Fitters need an electrical warning that they can read on the front of a busway riser.
- Place: a flat, painted aluminium face 144 mm wide between two raised walls. The face starts at an inside corner, and another label begins 77 mm above that corner.
- Two flush rivet heads, 8 mm across, lie in this area, 36 mm either side of the middle and 37 mm above the corner. They may be covered.
- The surface can run 55 K above a 35 °C room, for years.
- It must not lift at the edges when wiped.
- 1,500 a year.

Polyester film bears 90 °C and wiping, and a printed, adhesive-backed sheet needs only a steel-rule die.

The label is 112 x 54 mm. Centred, it leaves 16 mm to each wall, so it can be laid by hand without riding up the side. In height it fits the 77 mm available with 23 mm to spare, which keeps it out of the inside corner.

At 0.2 mm thick it lies flat over the two flush rivet heads. The corners are rounded to 1 mm, since a sharp corner is where a label starts to lift.

CAD program (CadQuery, mm):

```python
"""Warning label."""

import cadquery as cq

LABEL_T = 0.2
WARNING = (112, 54)
size = WARNING

result = (
    cq.Workplane("XY")
    .box(*size, LABEL_T, centered=(True, False, False))
    .edges("|Z")
    .fillet(1)
)
```
